Slung under a drone's frame plate, this part holds a 440 g lithium pack of 43 × 107 × 47 mm, which slides in from the rear without tools, warms in use and can swell by a tenth in height. From the craft's centre on the plate's underside, M2.5 screws come down through the plate at (±27, ±12), and a flat camera tray, 165 g with its camera, is screwed on below at (±32, ±38), no more than 65 mm down; two foam pads press the pack with 7.5 N when its top is 9 mm below the plate, and a 16 mm strap from plate to tray closes the rear. Leg flanges start 33 mm either side of the centre line in the top 3 mm, a lead crosses 65 mm ahead of the centre, and landings reach 3 g; ten a year.

Heat and swelling rule out a close-fitting box, so the pack rides in four corner guides with air along its sides. Guides, frames and shell in one piece call for sintered PA12, which needs no mould for ten a year.

The holder is 75 mm wide, 114 mm long and 59 mm high. It narrows to 62 mm at the top and so passes the leg flanges by 2 mm. Plate and tray close its open top and floor, which saves mass.

The guides leave 0.8 mm at each side and 5 mm above, more than a tenth of 47 mm. Their floor is 3 mm up, which puts the pack's top 9 mm below the plate for the pads. Four frames, 1.5 mm thick, stiffen the 1.2 mm shell, and the first is the pack's front stop. Windows 26 mm high in both sides let air through, and the rear pair also lets fingers grip the pack. Eight bosses, 7.5 mm across, take brass M2.5 inserts.

The part in CadQuery (millimetres):

```python
"""Battery holder. A shell that the bottom plate closes above and the camera tray below; the pack goes in from the rear. z = 0 is its underside."""

import cadquery as cq

DECK_Z = 200  # underside of the bottom plate
M25_CLEAR = 2.7
INSERT_D = 3.5
INSERT_SEAT = 5
PACK, PACK_Z = (43, 107, 47), 144  # its cells lie flat, one on another
HOLDER_W, HOLDER_L, HOLDER_Z, HOLDER_SHOULDER, HOLDER_CROWN_W = 75, 114, 141, 186, 62
HOLDER_WALL, HOLDER_EDGE, FLOOR_W = 1.2, 2.5, 10
PACK_FRONT, PACK_R, PACK_PLAY, GUIDE_W = -46, 3, 0.8, 8  # the pack slides in four corner guides, with air all round it
PACK_SWELL = 5  # room over the pack, whose cells swell with heat and age
FRAME_T, FRAME_RIM, FRAME_YS = 1.5, 4, (-12, 12, 50)  # frames that carry the guides
WINDOW_H, WINDOW_Y = 26, 26  # both sides are open at the front and at the rear, for air and fingers
PACK_MIDDLE = PACK_Z - HOLDER_Z + PACK[2] / 2
HOLDER_BOSS_D, HOLDER_BOSS_H = 7.5, 7
HOLDER_SCREWS = [(x, y) for x in (-27, 27) for y in FRAME_YS[:2]]  # down through the bottom plate
TRAY_SCREWS = [(x, y) for x in (-32, 32) for y in (-38, 38)]  # up through the camera tray
VENT_D, VENT_Z = 5, 160
STRAP_W, STRAP_T, STRAP_PLAY = 16, 1, 0.3
STRAP_SLOT = (3, STRAP_W + 2)


def holder_plan(y):
    """The outline of the holder at y, ready to extrude towards the front."""
    w, crown, top, shoulder = HOLDER_W / 2, HOLDER_CROWN_W / 2, DECK_Z - HOLDER_Z, HOLDER_SHOULDER - HOLDER_Z
    points = [(-w, 0), (w, 0), (w, shoulder), (crown, shoulder + w - crown), (crown, top), (-crown, top), (-crown, shoulder + w - crown), (-w, shoulder)]
    outline = cq.Wire.makePolygon([cq.Vector(x, y, z) for x, z in points], close=True)
    outline = outline.fillet2D(3, outline.Vertices())
    return cq.Workplane("XZ", origin=(0, y, 0)).newObject([outline]).toPending()


def pack_room(wall=0.0):
    """The room of the pack with its play and its room to swell, or with wall that of its guides."""
    return (
        cq.Workplane("XZ", origin=(0, HOLDER_L / 2, PACK_MIDDLE + PACK_SWELL / 2))
        .rect(PACK[0] + 2 * (PACK_PLAY + wall), PACK[2] + PACK_SWELL + 2 * wall)
        .extrude(HOLDER_L / 2 - PACK_FRONT)
        .edges("|Y")
        .fillet(PACK_R + wall)
    )


def holder_window(y0, y1):
    return (
        cq.Workplane("YZ", origin=(0, (y0 + y1) / 2, PACK_MIDDLE))
        .rect(y1 - y0, WINDOW_H)
        .extrude(HOLDER_W, both=True)
        .edges("|X")
        .fillet(4)
    )


top, open_w, open_h = DECK_Z - HOLDER_Z, PACK[0] - 2 * GUIDE_W, PACK[2] - 2 * GUIDE_W

inside = (
    holder_plan(HOLDER_L / 2)
    .offset2D(-HOLDER_WALL)
    .extrude(HOLDER_L - HOLDER_WALL)
    .faces("<Y")
    .edges()
    .fillet(HOLDER_EDGE - HOLDER_WALL)
)
for z, width in ((0, HOLDER_W - 2 * FLOOR_W), (top, HOLDER_CROWN_W - 2 * PACK_R)):
    inside = inside.union(
        cq.Workplane("XY", origin=(0, PACK_FRONT, z)).box(width, HOLDER_L, 2 * HOLDER_WALL, centered=(True, False, True))
    )

holder = holder_plan(HOLDER_L / 2).extrude(HOLDER_L).faces("<Y").edges().fillet(HOLDER_EDGE).cut(inside)

# Frames, with air ways beside the pack; the first is its front stop
air_way = (
    cq.Workplane("XY", origin=(0, 0, PACK_MIDDLE - FRAME_RIM / 2))
    .box(HOLDER_W - 2 * FRAME_RIM, 2 * HOLDER_L, open_h)
    .edges("|Y")
    .fillet(FRAME_RIM)
)
for y in (PACK_FRONT - FRAME_T / 2, *FRAME_YS):
    holder = holder.union(holder_plan(y + FRAME_T / 2).extrude(FRAME_T).cut(air_way))

middle = cq.Workplane("XY", origin=(0, 0, PACK_MIDDLE))
guides = (
    pack_room(HOLDER_WALL)
    .cut(middle.box(open_w, 2 * HOLDER_L, 2 * top, combine=False))
    .cut(middle.box(HOLDER_W, 2 * HOLDER_L, open_h, combine=False))
)
holder = holder.union(guides).cut(pack_room())

for plane, screws in (
    (cq.Plane((0, 0, top), (1, 0, 0), (0, 0, 1)), HOLDER_SCREWS),
    (cq.Plane((0, 0, 0), (1, 0, 0), (0, 0, -1)), TRAY_SCREWS),
):
    holder = holder.union(cq.Workplane(plane).pushPoints(screws).circle(HOLDER_BOSS_D / 2).extrude(-HOLDER_BOSS_H))
    holder = (
        holder.copyWorkplane(cq.Workplane(plane))
        .pushPoints(screws)
        .cboreHole(M25_CLEAR, INSERT_D, INSERT_SEAT, HOLDER_BOSS_H)
    )

holder = holder.cut(
    cq.Workplane("XY", origin=(0, FRAME_YS[-1], 0)).box(
        STRAP_SLOT[1], FRAME_T, STRAP_T + STRAP_PLAY, centered=(True, True, False)
    )
)  # for the strap
holder = holder.cut(holder_window(PACK_FRONT, -WINDOW_Y)).cut(holder_window(WINDOW_Y, WINDOW_Y + HOLDER_L / 2))
holder = holder.cut(
    cq.Workplane("XZ", origin=(0, 0, VENT_Z - HOLDER_Z)).circle(VENT_D / 2).extrude(HOLDER_L, both=True)
)

result = holder
```
